Under a small mapping quadcopter hangs a tray for the battery and up to 0.2 kg of customer's kit. Take its centre as datum, x across and y to the rear. It hangs from four posts with M3 threads at x and y of ±56.9 mm.

The pack is 138 x 43 x 41 mm and 510 g. It lies across the tray, centred at y = 30.5, on a thin pad. A 20 mm strap goes round pack and tray, and its long spare end has to be parked near the front edge. A computer hangs above the front half; its four screws, at x = ±29 and y = -48 and 4, are undone from below. A coil of spare camera lead needs tying near the edge at x = -62, y = -14.

Pack and kit together press down with 21 N at 3 g. The legs leave room for a 140 mm square. We build 20 a year in dry, dusty use.

A flat sheet does this job. I take 2 mm phenolic laminate, which is light, cheap and insulating beside a battery, and rout it to a 124 mm square. That leaves about 5 mm from the post screws' centres to the edge; the pack may overhang.

Treating the rear strip as a beam between the posts, 21 N gives about 260 N mm beside the openings. On 34.5 mm of remaining width that is some 11 MPa, which is low for this laminate.

Two windows of 20 x 59 mm let a driver reach all four computer screws. Strap slots of 26 x 3.5 mm lie against the pack's front and rear faces, so the strap also holds it fore and aft. A third slot at y = -54 parks the spare end. A small slot near the edge takes the tie for the lead. Two 20 mm square windows lie under the pack.

The part in CadQuery (millimetres):

```python
"""Tray."""

import math
import cadquery as cq

PLATE = 2
M3_HOLE = 3.4
CORNER_R = 5
ARM_ANGLES = (225, 135, 45, 315)
TRAY_POST_R = 80.5
TIE_SLOT = (6.5, 3.5)
COIL_AT, COIL_SLOT_X = (-83, -14, 87.5), -54
TRAY_SIDE, TRAY_WINDOW, TRAY_WINDOWS = 124, (20, 59), [(-29, -22), (29, -22)]  # a driver reaches the computer's screws through the windows
TRAY_REAR_WINDOW, TRAY_REAR_X = (20, 20), 30
BATTERY = (138, 43, 41)
BATTERY_Y = 30.5
STRAP_SLOT = (26, 3.5)
TAIL_SLOT_Y = -54


def polar(r, angle):
    return r * math.cos(math.radians(angle)), r * math.sin(math.radians(angle))


def on_arms(r):
    return [polar(r, a) for a in ARM_ANGLES]


def rounded_plates(size, points):
    return cq.Workplane("XY").pushPoints(points).rect(*size).extrude(PLATE).edges("|Z").fillet(CORNER_R)


tray = (
    rounded_plates((TRAY_SIDE, TRAY_SIDE), [(0, 0)])
    .cut(rounded_plates(TRAY_WINDOW, TRAY_WINDOWS))
    .cut(rounded_plates(TRAY_REAR_WINDOW, [(-TRAY_REAR_X, BATTERY_Y), (TRAY_REAR_X, BATTERY_Y)]))
    .faces(">Z")
    .workplane(origin=(0, 0, PLATE))
    .pushPoints([(0, TAIL_SLOT_Y), *[(0, BATTERY_Y + s * (BATTERY[1] + STRAP_SLOT[1]) / 2) for s in (-1, 1)]])
    .slot2D(*STRAP_SLOT)
    .cutThruAll()
    .pushPoints([(COIL_SLOT_X, COIL_AT[1])])
    .slot2D(*TIE_SLOT, angle=90)
    .cutThruAll()
    .pushPoints(on_arms(TRAY_POST_R))
    .hole(M3_HOLE)
)

result = tray
```
